Please draw the stop that keeps a toy's wheel axle from sliding out at one end of its gearbox. The axle is steel wire, 1.2 mm in diameter, with a straight knurl where the stop sits.

Take the thrust pad on the case's end wall as datum. It is 4 mm wide and the axle passes through its middle. The stop runs 0.2 mm from it. Inboard the wire is free for 5 mm. Corner posts of the case leave a radius of 4 mm round the axle.

The axle turns at 100 rpm. Fitting the opposite wheel pushes the stop against the pad with about 18 N, again at every rebuild, and it must not move. It goes on once, at our works, from the axle's end. We need 200,000 a year.

A plain ring does this: 5.3 mm across, so that it bears on the pad's full width, and 2.3 mm long. Its radius of 2.65 mm stays well clear of the corner posts.

The bore is 1.17 mm, 0.03 tight on the nominal wire, and the knurl bites into it. With a lead-in at each mouth, 1.9 mm of bore grips: 18 N / (π × 1.2 × 1.9 mm) = 2.5 MPa. That is a lot to ask of a smooth wire over so short a length, so the knurl earns its place here.

Acetal is chosen because the face rubs on the pad without grease and the ring must stay tight for years.

It is moulded, parted above its middle, with a core pin from each half. The outer edge away from the pad is rounded by 0.4 mm.

CAD program (FreeCAD, mm):

```python
"""Axle collar. The axle runs along z; the rounded end is z = 0, and the face toward the thrust pad is z = COLLAR_L."""

import FreeCAD as App
import Part
from FreeCAD import Vector

ON_STEEL = 0.03  # interference of the bore on the axle
LEAD_IN = 0.3
AXLE_D = 1.2
COLLAR_D = 5.3
COLLAR_L = 2.3


def bore_cutter(d, z0, z1, mouths):
    """A bore from z0 to z1 with a lead-in at the heights listed in mouths."""
    lead = min(LEAD_IN, d / 6)
    bore = Part.makeCylinder(d / 2, z1 - z0, Vector(0, 0, z0))
    if z0 in mouths:
        bore = bore.fuse(Part.makeCone(d / 2 + lead, d / 2, lead, Vector(0, 0, z0)))
    if z1 in mouths:
        bore = bore.fuse(Part.makeCone(d / 2, d / 2 + lead, lead, Vector(0, 0, z1 - lead)))
    return bore.removeSplitter()


collar = Part.makeCylinder(COLLAR_D / 2, COLLAR_L)
collar = collar.makeFillet(0.4, [e for e in collar.Edges if e.CenterOfMass.z < 0.01])
collar = collar.cut(bore_cutter(AXLE_D - ON_STEEL, 0, COLLAR_L, [0, COLLAR_L]))

result = collar.removeSplitter()
Part.show(result)
```
